- Carries a rotor and its lying motor on a folding drone; swings 115° rearward by hand. Datum: rotor axis at the arm's underside, x outward, y left, z up; mm.
- Fold post: 5.4 diameter at (−71.9, 10.6), between faces at z 3.6 and 11.3.
- A body spring, 15 N/mm, stands 5.55 from the post's axis, at 206° with the arm open and 91° folded. Its upright V groove, 1.3 wide and 0.7 deep, must hold both positions.
- Motor: 8 × 16, axis z 5.1, front face x −9.2. Its two wires and their plug go up at the post.
- Shaft bushes: 3 × 2.5, flanges on z 6.55 and 14.6. Gear wheel's rim: radius 7.75, z 1.5 to 3.9.
- Covers close it from below, with screws at (0, ±10.45), (−32.8, 0) and (−60.6, 1.1).
- Blades sweep down to z 15.2.
- Load: 10 N down on the rotor. The wash must cool the motor.
- 300,000 a year.

Motor and gears enter from below, so the arm is a downward-open ABS shell that a two-plate mould can make. Its walls are 1.0 mm.

At the outer end a round pod clears the gear wheel. A boss hangs from its roof and holds both bushes in 2.96 mm seats. Two saddles in the beam grip the motor's can, and four slots over it let the wash in.

The root is a ring, 8.8 mm across, on the post. The 10 N push puts 10 × 72.7 = 727 N mm on it. Across the bore about 3.1 × 7.4 mm of plastic remains, so the nominal stress is 26 MPa. The neck's walls grow to 1.8 and 2.8 mm toward the ring.

A flange at the ring's foot has two teeth, 115° apart, that reach 6.3 mm from the axis. Their 48° flanks fit the groove and climb out of it by hand. A keyway, 2 mm wide, opens the bore for the wires, and the post then shuts them in.

The model, in CadQuery:

```python
"""Front left arm."""

import math
import cadquery as cq

ARM_WALL = 1.0
DRAFT = 1.0
RIB_DRAFT = 0.6
SEAM = 0.1
SHORT_SCREW = 4
PILOT_D = 1.1
BOSS_D, CUP_D, CUP_H, GRIP = 3.4, 4.8, 2.6, 1.1  # boss with a pilot hole; cup that sinks a head; plastic under the head
ABOVE_ARM = 20
BEAM_HALF, ARM_DRAFT, NECK_LOW = 5.7, 1.5, 3.7
NECK_WALLS, NECK_ROOF = (1.8, 1.8, 2.8), 1.5  # at the ramp, the bend and the ring, and over the last two: they bear a hand's push on the rotor
PIVOT, ROTOR, ANGLE, FOLD = (21.5, -19), (81.5, -60.1), -26, 115
HEIGHTS = (11.2, 13.6, 11.0)  # at pod, peak and neck
RAMP, BEND = (-52.8, -48.6, 3.4), ((-61.5, -5.7), (-56.7, 5.7))
ROOT_SCREW, CUP = (-60.6, 1.1), 7.6  # CUP: depth of the middle screw's
POST_D = 5.4
PIVOT_PLAY = 0.2
RING_R = 4.4
SLEEVE_R = 3.85
CAM_R, CAM_H, TOOTH_R, TOOTH_LEAD = 5.3, 1.0, 6.3, (0.7, 1.2)  # the root's flange and its two teeth; how far their tops slope back, and how high
CLICK_NOSE = 0.3
CLICK_ANGLE = 48
WIRE_WAY_W, WIRE_WAY_R = 2.0, 4.3  # an open keyway in the root's bore: the plug goes up through the bore, and the post shuts the wires in
POD_R, POD_H, POD_ROUND, POD_FLOOR = 9.2, 14.6, 2.2, 1.2
BULKHEAD = (-7.4, 4.6)  # over the wheel, the pod's wall is thicker round the pinion: out to this x, from this height
LOBE_X, LOBE_SIZE, LOBE_H = 2, (9.7, 8.45), 8.4
EAR_Y, EAR_H = 10.45, 7.8
COVER_SEAM = -28.7
COVER_SCREW = (-32.8, 0)
ARM_INLET_X, ARM_INLET = (-11, -15.6, -18.4, -21.2), (1.3, 5)  # the rotor's wash goes in here, round the motor and out of the vents
MOTOR_D = 8
MOTOR_L = 16
MOTOR_X, MOTOR_Z, SADDLE_X = -9.2, 5.1, (-13.3, -23.6)
WHEEL_Z = 1.5
WHEEL_HUB_H = 4.5
SHAFT_D = 1.5
BUSH_D = 3
BUSH_L = 2.5
BUSH_FLANGE_H = 0.5
WHEEL_PLAY = 0.05
BUSH_PRESS, CAN_PRESS = 0.04, 0.09  # the bushes are trapped by wheel and hub, the can by its stops and the cover


def slope(degrees):
    return math.tan(math.radians(degrees))


def turned(point, degrees, about=(0, 0)):
    c, s, x, y = math.cos(math.radians(degrees)), math.sin(math.radians(degrees)), point[0] - about[0], point[1] - about[1]
    return about[0] + c * x - s * y, about[1] + s * x + c * y


def oblong(x0, y0, x1, y1):
    return [(x0, y0), (x1, y0), (x1, y1), (x0, y1)]


def inset(points, by):
    """The outline with every side moved inward."""
    hand = math.copysign(1, sum(a[0] * b[1] - b[0] * a[1] for a, b in zip(points, points[1:] + points[:1])))
    moved = []
    for before, p, after in zip(points[-1:] + points[:-1], points, points[1:] + points[:1]):
        m, n = (cq.Vector(a[1] - b[1], b[0] - a[0], 0).normalized() * hand for a, b in ((before, p), (p, after)))
        step = (m + n) * (by / (1 + m.dot(n)))
        moved.append((p[0] + step.x, p[1] + step.y))
    return moved


def level(points, z):
    return [(p[0], p[1], z) for p in points]


def loop(points, ease=0.0):
    """A closed wire through points in space; ease rounds the corners, one value or one for each."""
    points, edges, ends = [cq.Vector(*p) for p in points], [], []
    eases = ease if isinstance(ease, tuple) else [ease] * len(points)
    for before, p, after, e in zip(points[-1:] + points[:-1], points, points[1:] + points[:1], eases):
        a, b = before - p, after - p
        back = e / max((a.normalized() + b.normalized()).Length / 2, 0.15)
        ends.append((p + a.normalized() * min(back, 0.4 * a.Length), p, p + b.normalized() * min(back, 0.4 * b.Length)))
    for corner, following, e in zip(ends, ends[1:] + ends[:1], eases):
        if e:
            edges.append(cq.Edge.makeBezier(list(corner)))
        edges.append(cq.Edge.makeLine(corner[2], following[0]))
    return cq.Wire.assembleEdges(edges)


def pad(points, z0, z1, draft=RIB_DRAFT, ease=0.0):
    """An outline drawn from z0 to z1, narrowing by draft."""
    if not draft:
        return cq.Workplane("XY", origin=(0, 0, z0)).polyline(points).close().extrude(z1 - z0)
    end = inset(points, abs(z1 - z0) * slope(draft))
    return cq.Workplane(obj=cq.Solid.makeLoft([loop(level(points, z0), ease), loop(level(end, z1), ease)], True))


def boss(places, d, z0, z1, draft=RIB_DRAFT):
    """Round bosses, d across at z0 and narrowing by draft toward z1."""
    height, foot = abs(z1 - z0), cq.Vector(0, 0, min(z0, z1))
    radii = (d / 2, d / 2 - height * slope(draft))
    if draft:
        low, high = radii if z1 > z0 else radii[::-1]
        solid = cq.Solid.makeCone(low, high, height, foot)
    else:
        solid = cq.Solid.makeCylinder(d / 2, height, foot)
    return cq.Workplane("XY").pushPoints(places).eachpoint(lambda place: solid.moved(place))


def hole(places, d, z0, z1, draft=0.0):
    return boss(places, d, z0, z1, draft)


def pilot(places, z):
    """Pilot holes upward from the joint face at z, with a lead-in."""
    return hole(places, PILOT_D, z, z + SHORT_SCREW - GRIP + 0.7).add(hole(places, PILOT_D + 0.4, z, z + 0.3, 45))


ARM_PIVOT = turned((PIVOT[0] - ROTOR[0], PIVOT[1] - ROTOR[1]), -ANGLE)
NECK_WAY = cq.Vector(
    (BEND[0][0] + BEND[1][0]) / 2 - ARM_PIVOT[0], (BEND[0][1] + BEND[1][1]) / 2 - ARM_PIVOT[1], 0
).normalized()


def by_neck(along, aside):
    """A point so far from the pivot along the neck, and so far aside of it."""
    p = cq.Vector(*ARM_PIVOT, 0) + NECK_WAY * along + NECK_WAY.cross(cq.Vector(0, 0, 1)) * aside
    return p.x, p.y


def stations(z=0.0, wall=0.0):
    """The beam's two edges at height z: at the pod, at both ends of the ramp, at the bend and at the ring."""
    first, second, run = RAMP
    ring = [by_neck(0, side * (RING_R - SEAM)) for side in (1, -1)]
    edges = [[(-3, side * BEAM_HALF), (x, side * BEAM_HALF), (x - run, side * BEAM_HALF), bend, end]
             for side, x, bend, end in zip((-1, 1), (first, second), BEND, ring)]
    outline = inset(edges[0] + edges[1][::-1], wall + z * slope(ARM_DRAFT))
    return list(zip(outline[:5], outline[:4:-1]))


# place of each screw of the root cover, with the height of the joint
COVER_SCREWS = [(COVER_SCREW, CUP), (ROOT_SCREW, NECK_LOW + CUP_H)]


def click_half(depth):
    """Half the width of a detent tooth, so far from its nose."""
    return CLICK_NOSE / 2 + depth / slope(CLICK_ANGLE)


def beam(wall=0.0):
    """The beam and its cranked neck; with wall, the room inside."""
    at_pod, peak, neck = HEIGHTS
    wires = []
    for k, (z0, z1) in enumerate(((0, at_pod), (0, peak), (NECK_LOW, neck), (NECK_LOW, neck), (NECK_LOW, neck))):
        roof = NECK_ROOF if k >= 3 and wall >= ARM_WALL else wall
        low, high = -1 if wall else z0, z1 - roof
        shift = wall * (k in (1, 2))
        flank = wall + (NECK_WALLS[k - 2] - ARM_WALL if k >= 2 and wall >= ARM_WALL else 0)
        under = [(*p, low) for p in stations(low, flank)[k]]
        over = [(x + shift, y, high) for x, y in stations(high, flank)[k]]
        wires.append(loop(under + over[::-1], (0, 0, 1 - 0.6 * wall, 1 - 0.6 * wall)))
    return cq.Workplane(obj=cq.Solid.makeLoft(wires, True))


def pod(wall=0.0):
    """The gear pod: a barrel under the rotor and a low lobe outboard. With wall, the room inside."""
    low, top = -1 if wall else 0, POD_H - wall
    r_low, r_top = (POD_R - wall - z * slope(ARM_DRAFT) for z in (low, top))
    barrel = (
        cq.Workplane("XZ")
        .polyline([(0, low), (r_low, low), (r_top, top), (0, top)])
        .close()
        .revolve(360, (0, 0, 0), (0, 1, 0))
        .faces(">Z")
        .edges()
        .fillet(POD_ROUND - wall)
    )
    rings = []
    for z, less in ((low, low * slope(ARM_DRAFT)), (LOBE_H - 0.8 - 0.4 * wall, 0.4), (LOBE_H - wall, 1.2 - 0.6 * wall)):
        rx, ry = (v - wall - less for v in LOBE_SIZE)
        rings.append(cq.Wire.makeEllipse(rx, ry, cq.Vector(LOBE_X, 0, z), cq.Vector(0, 0, 1), cq.Vector(1, 0, 0)))
    return barrel.union(cq.Workplane(obj=cq.Solid.makeLoft(rings, True)))


EARS = [(0, EAR_Y), (0, -EAR_Y)]
BUSH_LOW = WHEEL_Z + WHEEL_HUB_H + WHEEL_PLAY + BUSH_FLANGE_H

# outline of the keyway for the motor's wires, from the pivot along the neck
WIRE_WAY = [by_neck(r, side * WIRE_WAY_W / 2) for r, side in ((0, 1), (WIRE_WAY_R, 1), (WIRE_WAY_R, -1), (0, -1))]


def arch(x, r, z, low):
    """A section across the arm at x: round over the motor's axis, and open downward with draft."""
    flare = (z - low) * slope(DRAFT)
    return (
        cq.Workplane("YZ", origin=(x, 0, 0))
        .moveTo(-r, z)
        .lineTo(-r - flare, low)
        .lineTo(r + flare, low)
        .lineTo(r, z)
        .threePointArc((0, z + r), (-r, z))
        .close()
    )


top = HEIGHTS[2]
low, motor_end = NECK_LOW - SEAM, MOTOR_X - MOTOR_L

# the hollow of the beam, less the motor's saddles and stops, the screw bosses and the pivot's sleeve
room = (
    beam(ARM_WALL)
    .cut(pad(oblong(MOTOR_X, -8, 0, 8), MOTOR_Z - MOTOR_D / 2, ABOVE_ARM, -RIB_DRAFT))
    .cut(pad(oblong(MOTOR_X, -8, 0, 8), -2, MOTOR_Z - MOTOR_D / 2, 0))
)
can = arch(0, (MOTOR_D - CAN_PRESS) / 2, MOTOR_Z + CAN_PRESS / 2, 0).extrude(motor_end)
for x in SADDLE_X:
    saddle = pad(oblong(x - ARM_WALL / 2, -8, x + ARM_WALL / 2, 8), MOTOR_Z, ABOVE_ARM, -RIB_DRAFT)
    room = room.cut(saddle.cut(can))
room = room.cut(pad(oblong(motor_end - ARM_WALL - 0.15, -8, motor_end - 0.15, 8), MOTOR_Z + 2, ABOVE_ARM, -RIB_DRAFT))
for place, joint in COVER_SCREWS:
    room = room.cut(boss([place], BOSS_D, joint, ABOVE_ARM, -RIB_DRAFT))
room = room.cut(boss([ARM_PIVOT], 2 * SLEEVE_R, -2, ABOVE_ARM, -RIB_DRAFT))

gear_room = (
    pod(ARM_WALL)
    .cut(boss([(0, 0)], BUSH_D + 2.2, BUSH_LOW, ABOVE_ARM, -RIB_DRAFT))
    .cut(pad(oblong(-POD_R, -POD_R, BULKHEAD[0], POD_R), BULKHEAD[1], ABOVE_ARM, -RIB_DRAFT))
)

shell = beam().union(pod()).union(boss(EARS, CUP_D - 0.2, CUP_H, EAR_H, ARM_DRAFT))

# root ring, with a flange that has a tooth for the unfolded and one for the folded arm
shell = shell.union(boss([ARM_PIVOT], 2 * RING_R, low, top + SEAM / 2, ARM_DRAFT))
shell = shell.union(boss([ARM_PIVOT], 2 * CAM_R, low, low + CAM_H, 0))
(back, high), long = TOOTH_LEAD, TOOTH_R - RING_R + 0.3
tooth = [(TOOTH_R - depth, side * click_half(depth)) for depth, side in ((0, 1), (long, 1), (long, -1), (0, -1))]
for turn in (0, FOLD):
    rows = [
        level([turned((ARM_PIVOT[0] + x - less, ARM_PIVOT[1] + y), 180 - ANGLE - turn, ARM_PIVOT) for x, y in tooth], low + z)
        for less, z in ((0, 0), (0, CAM_H), (back, CAM_H + high))
    ]
    shell = shell.union(cq.Workplane(obj=cq.Solid.makeLoft([loop(row) for row in rows], True)))

inlets = (
    cq.Workplane("XY", origin=(0, 0, MOTOR_Z + MOTOR_D / 2))
    .pushPoints([(x, 0) for x in ARM_INLET_X])
    .slot2D(ARM_INLET[1], ARM_INLET[0], 90)
    .extrude(POD_H)
)
shell = (
    shell.cut(room)
    .cut(gear_room)
    .cut(hole([ARM_PIVOT], POST_D + PIVOT_PLAY, low, top + 1, RIB_DRAFT))
    .cut(hole([ARM_PIVOT], POST_D + PIVOT_PLAY + 0.6, low, low + 0.4, 45))
    .cut(pad(WIRE_WAY, low - 0.1, top + 1, ease=0.3))
    .cut(inlets)
)

# seat of the pod cover, the pinion's way into the pod, and the bushes' seats
shell = (
    shell.cut(pad(oblong(COVER_SEAM, -20, 20, 20), -1, POD_FLOOR, 0))
    .cut(hole(EARS, CUP_D + SEAM, 0, CUP_H))
    .cut(arch(MOTOR_X - 0.5, 2.2, MOTOR_Z, 0).extrude(3))
    .cut(hole([(0, 0)], SHAFT_D + 0.5, BUSH_LOW, POD_H))
)
for z, way in ((BUSH_LOW, 1), (POD_H, -1)):
    shell = shell.cut(hole([(0, 0)], BUSH_D - BUSH_PRESS, z, z + way * (BUSH_L + 0.2)))
    shell = shell.cut(hole([(0, 0)], BUSH_D + 0.45, z, z + way * 0.3, 45))
shell = shell.cut(pilot(EARS, CUP_H))
for place, joint in COVER_SCREWS:
    shell = shell.cut(pilot([place], joint))

result = shell
```
